- Lower flange of a hexacopter's hub. A similar plate lies 32 mm above it.
- Datum: hub centre, nose towards +x. Arms leave at 30, 90, 150, 210, 270 and 330 degrees.
- Each arm has a root block, 40 mm wide, from radius 81 to 130. Four M3 bolts pass through it at radii 87.5 and 126, 15.5 mm either side of the arm's line. Two spigots, 4.2 across and 1.2 high, stand at radius 106, 16 mm either side. An M3 screw enters from below at radius 122.
- Side covers between the arms have their outer face 119.5 mm from the centre; nose and tail are open.
- Posts with M3 screws: x 136, y ±15. The tail needs a matching pair of M3 holes, left free.
- Flight controller: M3, 30.5 mm square, at the centre.
- Nose camera 19 mm wide, reaching back to x 120. Payload straps 25 mm wide.
- Load: 35 N upwards at radius 325 on every arm.
- 100 a year, used outdoors in dry weather.

The arms load this plate mostly in its own plane. At the inner bolts, 35 N on a 237.5 mm lever, shared with a plate about 34 mm away, gives 244 N. Even at the outer bolts the plate keeps 46 mm between and beside the two holes, so 2 mm of phenolic laminate sees about 3 MPa.

Sheet of that thickness is routed in one setting, with no tool to pay for. The outline follows the neighbours: lobes to radius 130 under the blocks, flats at 119.5 flush with the covers, and ends at x ±140 that leave 4 mm beyond the post centres. The inner corners beside the lobes have a 12 mm radius.

Bolt holes are 3.4 mm. The spigot holes are 4.5 mm, 0.15 mm clear all round, so the spigots place each block before its bolts go in. The camera notch is 20 mm wide and ends at x 119. Four slots of 26 x 4 mm take the straps.

CAD program (FreeCAD, mm):

```python
"""Bottom plate."""

import math
import FreeCAD as App
import Part
from FreeCAD import Vector

ARMS = (210, -30, 150, 30, 270, 90)  # bearings of arms 1 to 6 from the nose
PLATE_T = 2
M3_CLEAR = 3.4
M3_CLOSE = 3.2
LOBE_R = 130  # face through which an arm leaves
LOBE_HALF = 23.5
SIDE_R = 119.5  # flat between two arms
SIDE_HALF = 32.5
END_X = 140  # nose and tail
END_HALF = 26.5
END_ROOT_HALF = 38.5
OUTER_CORNER, INNER_CORNER = 3, 12
CAMERA_X, CAMERA_W = 119, 20  # notch in the bottom plate for a 19 mm camera
CUT_CORNER = 2
STACK_PITCH = 30.5  # flight controller, 30.5 x 30.5 M3
POST_X, POST_Y = 136, 15
AERIAL_X, AERIAL_Y, AERIAL_D = 135.5, 24, 2.5
TIE_X, TIE_Y = 125, 15  # cable tie holes beside the camera notch
VENT_X, VENT_PITCH, VENT_L, VENT_W = 107, 7, 16, 3.5
STRAP_X, STRAP_Y, STRAP_L, STRAP_W = 45, 30, 26, 4  # payload straps under the hub
RING_R = 106
RING_T = 16
RING_HOLE = 4.5
BOLT_PITCH = 31
OUTER_BOLT_R, INNER_BOLT_R = 126, 87.5
LOCATING_R = 122


def polar(bearing, r, t=0):
    """The point r outward along a bearing and t to the left of it."""
    a = math.radians(bearing)
    return (r * math.cos(a) - t * math.sin(a), r * math.sin(a) + t * math.cos(a))


def square(x, pitch):
    return [(x + i * pitch / 2, j * pitch / 2) for i in (-1, 1) for j in (-1, 1)]


def quartered(quarter):
    """A whole outline, anticlockwise, from the corners (x, y, radius) of its first quadrant."""
    half = quarter + [(-x, y, r) for x, y, r in reversed(quarter)]
    return half + [(x, -y, r) for x, y, r in reversed(half)]


BOLTS = [polar(a, r, s * BOLT_PITCH / 2) for r in (OUTER_BOLT_R, INNER_BOLT_R) for a in ARMS for s in (-1, 1)]
LOCATORS = [polar(a, LOCATING_R) for a in ARMS]
POSTS = [(POST_X, s * POST_Y) for s in (-1, 1)]
TAIL_POSTS = [(-x, y) for x, y in POSTS]
AERIALS = [(i * AERIAL_X, j * AERIAL_Y) for i in (-1, 1) for j in (-1, 1)]
HUB_CORNERS = quartered([
    (END_X, END_HALF, OUTER_CORNER),
    ((LOBE_R - END_ROOT_HALF / 2) / math.cos(math.radians(30)), END_ROOT_HALF, INNER_CORNER),
    (*polar(30, LOBE_R, LOBE_HALF), OUTER_CORNER),
    (*polar(60, SIDE_R, -SIDE_HALF), INNER_CORNER),
    (*polar(60, SIDE_R, SIDE_HALF), INNER_CORNER),
    (*polar(90, LOBE_R, -LOBE_HALF), OUTER_CORNER),
])
BOTTOM_CORNERS = HUB_CORNERS + [(END_X, -CAMERA_W / 2, CUT_CORNER), (CAMERA_X, -CAMERA_W / 2, CUT_CORNER),
                                (CAMERA_X, CAMERA_W / 2, CUT_CORNER), (END_X, CAMERA_W / 2, CUT_CORNER)]
BOTTOM_HOLES = {
    RING_HOLE: [polar(a, RING_R, s * RING_T) for a in ARMS for s in (-1, 1)],  # for the blocks' spigots
    M3_CLEAR: BOLTS + LOCATORS,
    M3_CLOSE: POSTS + TAIL_POSTS + square(0, STACK_PITCH),
    AERIAL_D: AERIALS + [(TIE_X, s * TIE_Y) for s in (-1, 1)],
}
VENTS = [(VENT_X, s * VENT_PITCH / 2) for s in (-1, 1)]
STRAPS = [(i * STRAP_X, j * STRAP_Y) for i in (-1, 1) for j in (-1, 1)]


def rounded_outline(corners):
    """A polygon whose corners (x, y, radius) are rounded."""
    points = [Vector(x, y, 0) for x, y, _ in corners]
    arcs = []
    for i, (x, y, radius) in enumerate(corners):
        p = points[i]
        u = (points[i - 1] - p).normalize()
        v = (points(i + 1) if callable(points) else points[(i + 1) % len(points)]) - p
        v.normalize()
        half = u.getAngle(v) / 2
        setback = radius / math.tan(half)
        middle = p + (u + v).normalize() * (radius / math.sin(half) - radius)
        arcs.append((p + u * setback, middle, p + v * setback))
    edges = []
    for i, (start, middle, end) in enumerate(arcs):
        edges.append(Part.Arc(start, middle, end).toShape())
        edges.append(Part.LineSegment(end, arcs[(i + 1) % len(arcs)][0]).toShape())
    return Part.Face(Part.Wire(edges))


def slot(x, y, length, width):
    """A cutter for a slot along x, centred on (x, y), of the given overall length."""
    r = width / 2
    h = length / 2 - r
    a, b = Vector(x - h, y - r, -1), Vector(x + h, y - r, -1)
    c, d = Vector(x + h, y + r, -1), Vector(x - h, y + r, -1)
    wire = Part.Wire([
        Part.LineSegment(a, b).toShape(),
        Part.Arc(b, Vector(x + h + r, y, -1), c).toShape(),
        Part.LineSegment(c, d).toShape(),
        Part.Arc(d, Vector(x - h - r, y, -1), a).toShape(),
    ])
    return Part.Face(wire).extrude(Vector(0, 0, PLATE_T + 2))


outline = rounded_outline(BOTTOM_CORNERS)
plate = outline.extrude(Vector(0, 0, PLATE_T))

cutters = [Part.makeCylinder(d / 2, PLATE_T + 2, Vector(x, y, -1))
           for d, places in BOTTOM_HOLES.items() for x, y in places]
cutters += [slot(x, y, VENT_L, VENT_W) for x, y in VENTS]
cutters += [slot(x, y, STRAP_L, STRAP_W) for x, y in STRAPS]

result = plate.cut(cutters)
Part.show(result)
```
